Two gear shafts lie side by side in a robot's wrist beam. Something must hold both of their bearing rows in against the gears' thrust. Coordinates in mm on the beam's end face: y across, z up from the forearm's axis.

- Bearings: centred at y ±23, z -96.3, outside 42. Both stand 0.7 proud of the face.
- Only the outer rings may be pressed; the inner ones turn, and reach 31 across. Shafts of 25 pass through.
- Thrust outward: 6.1 kN on one shaft and 3.2 on the other, at peak.
- The beam's face is solid below z -69 and can be tapped M5.
- Room: y ±46 from z -56 to -102, narrowing to ±35 at z -118.
- Surrounded by oil; 3,000 a year.

The bearings are only 4 mm apart, so two separate rings would have no room for screws between them. One plate spans both, and since they stand proud, it presses on them and not on the beam.

I cut it by laser from 6.35 mm C45, flat and without machining. It is 90 wide and 48 high, with its lower corners cut off to follow the room. Two holes of 32 clear the shafts by 3.5 mm and the inner rings by 0.5, so the plate presses on the outer rings only.

Four M5 hold it: two in the upper corners, and two on the centre line above and below the level of the bearings' centres, which serve both sides. All stand at least 26 mm from a bearing's centre, so their threads miss the bores. The joint thrust of 9.3 kN is 2.3 kN per screw on average, but the lowest screw bears the most: the bearings' centres lie 20.3 mm below the corner screws, and it lies 35.5 below them, so it takes up to 9.3 x 20.3 / 35.5 = 5.3 kN. Screws of grade 12.9, tightened to 8 kN each, keep the plate on the bearings. There is no room for a screw in the lower outer corners.

The model, in CadQuery:

```python
"""Bearing clamp. Takes the thrust of both gear shafts, through their bearings' outer rings.

x and y here are the brief's y and z; the face at z = 6.35 lies on the bearings.
"""

import math
import cadquery as cq

CLEAR = {3: 3.4, 4: 4.5, 5: 5.5, 6: 6.6, 8: 9, 10: 11, 12: 13.5, 16: 18}
THICK_PLATE = 6.35


def both_sides(spots):
    return [(side * x, y) for x, y in spots for side in (1, -1)]


def from_behind(spots):
    return [(-x, y) for x, y in spots]


def whole(half):
    """An outline from its half on +x."""
    return half + from_behind(half)[::-1]


WRIST_MOTORS = both_sides([(31, -72)])  # axes of the motors that drive the two shafts through spur gears
WRIST_MODULE, WRIST_PINION, WRIST_WHEEL, HYPOID_OFFSET = 0.8, 17, 47, 23
WRIST_SHAFT_Z = WRIST_MOTORS[0][1] - math.sqrt((WRIST_MODULE * (WRIST_PINION + WRIST_WHEEL) / 2) ** 2 - (WRIST_MOTORS[0][0] - HYPOID_OFFSET) ** 2)
WRIST_SHAFTS = both_sides([(HYPOID_OFFSET, WRIST_SHAFT_Z)])
BEARING_CLAMP_SCREWS = [*both_sides([(40, -76)]), (0, -79), (0, -111.5)]

CLAMP_OUTLINE = [(45, -69), (45, -100), (33.5, -117)]

clamp = (
    cq.Workplane("XY")
    .polyline(whole(CLAMP_OUTLINE))
    .close()
    .extrude(THICK_PLATE)
    .edges("|Z")
    .fillet(3)
    .faces(">Z")
    .workplane(origin=(0, 0, THICK_PLATE))
    .pushPoints(BEARING_CLAMP_SCREWS)
    .hole(CLEAR[5])
    .faces(">Z")
    .workplane(origin=(0, 0, THICK_PLATE))
    .pushPoints(WRIST_SHAFTS)
    .hole(32)
)

result = clamp
```
